- Closes the front of a robot forearm and holds the micro servo that rolls the wrist. Datum: the servo's tab face; x forward, z up, shaft axis at the centre.
- Servo: inserted from behind, shaft forward. Case 22.8 × 12.2 upright, centred at z = −5.3; tabs 12.2 wide, with 2.2 mm screws at z = 8.5 and −19.1 that enter by 4.5 mm.
- Side plates: 31 mm apart inside, 24 high (z = ±12), ending at x = 6 with outer edges rounded. Their 2.2 mm screws lie in the datum plane itself, at z = ±6.5, and enter by 5.5 mm.
- The turning wrist starts at x = 11.5, but the tips of its two horn screws, 8.5 mm either side of the shaft axis, reach back to x = 9.5 and swing round with it.
- Loads: 0.22 N m about the shaft at stall; 0.08 N m of overhang from wrist and hand.
- Indoors, lightweight, 50 a year.

The awkward point is that the side screws lie exactly in the plane where the servo's tabs sit. A plain plate would have half a hole there. I add a lug on each side, 4 mm long, reaching back behind that plane, so each screw has material all round. The lugs stay 1 mm clear of the servo.

The plate is 9 mm thick, which leaves 2.5 mm to the turning wrist, but only 9.5 − 9 = 0.5 mm to the tips of its horn screws. They clear, though longer screws would scrape the plate. Its front corners are cut back 3 mm to meet the ends of the side plates. The window is 23.2 × 12.6 mm. Since the servo hangs low, a tongue 17 mm wide runs down to z = −22 to take the lower tab screw.

The tab screws are 27.6 mm apart, so stall torque loads them with 220 / 27.6 = 8 N. A light PETG print carries that. It prints front face down with the lugs on top, and needs no support.

CAD program (CadQuery, mm):

```python
"""Bulkhead. Closes the forearm and holds the roll servo; drawn about that servo's seat."""

import cadquery as cq

LEAD_IN = 0.5
FIT = 0.2
SMALL_PILOT = 1.7
EDGE_PILOT_L = 6.5
MIC_L = 22.8
MIC_W = 12.2
MIC_SHAFT = 5.3
MIC_HOLES = [(-MIC_SHAFT + x, 0) for x in (13.8, -13.8)]
BRACE_Z = 6.5
FORE_IN = 15.5
FORE_W = 24
FORE_FRONT = 98
BULKHEAD_T, NOSE_L, LUG_L, TONGUE_Z, BULKHEAD_SCREW_X = 9, 3, 4, -22, 92
ROLL_SEAT_X = FORE_FRONT + NOSE_L - BULKHEAD_T
FRAME_W = 17
SIDES = (-1, 1)

plate = (
    cq.Workplane("YZ")
    .rect(2 * FORE_IN, FORE_W)
    .extrude(BULKHEAD_T)
    .edges(">X and |Z")
    .chamfer(NOSE_L)
)
tongue = (
    cq.Workplane("XY", origin=(0, 0, TONGUE_Z))
    .box(BULKHEAD_T, FRAME_W, -TONGUE_Z, centered=(False, True, False))
    .edges("|X")
    .fillet(2)
)
lug_w = FORE_IN - MIC_W / 2 - 1
lugs = (
    cq.Workplane("YZ")
    .pushPoints([(side * (FORE_IN - lug_w / 2), 0) for side in SIDES])
    .rect(lug_w, FORE_W)
    .extrude(-LUG_L)
)

# The servo's window, with a lead-in round its mouth
window_w, window_l = MIC_W + 2 * FIT, MIC_L + 2 * FIT
window = (
    cq.Workplane("YZ", origin=(0, 0, -MIC_SHAFT))
    .rect(window_w, window_l)
    .extrude(BULKHEAD_T)
)
mouth = (
    cq.Workplane("YZ", origin=(0, 0, -MIC_SHAFT))
    .rect(window_w + 2 * LEAD_IN, window_l + 2 * LEAD_IN)
    .workplane(offset=LEAD_IN)
    .rect(window_w, window_l)
    .loft(ruled=True)
)

servo_pilots = (
    cq.Workplane("YZ")
    .pushPoints([(0, z) for z, _ in MIC_HOLES])
    .circle(SMALL_PILOT / 2)
    .extrude(BULKHEAD_T)
)

bulkhead = plate.union(tongue).union(lugs).cut(window).cut(mouth).cut(servo_pilots)

for i in SIDES:
    edge_pilots = (
        cq.Workplane("XZ", origin=(BULKHEAD_SCREW_X - ROLL_SEAT_X, i * FORE_IN, 0))
        .pushPoints([(0, j * BRACE_Z) for j in SIDES])
        .circle(SMALL_PILOT / 2)
        .extrude(i * EDGE_PILOT_L)
    )
    bulkhead = bulkhead.cut(edge_pilots)

result = bulkhead
```
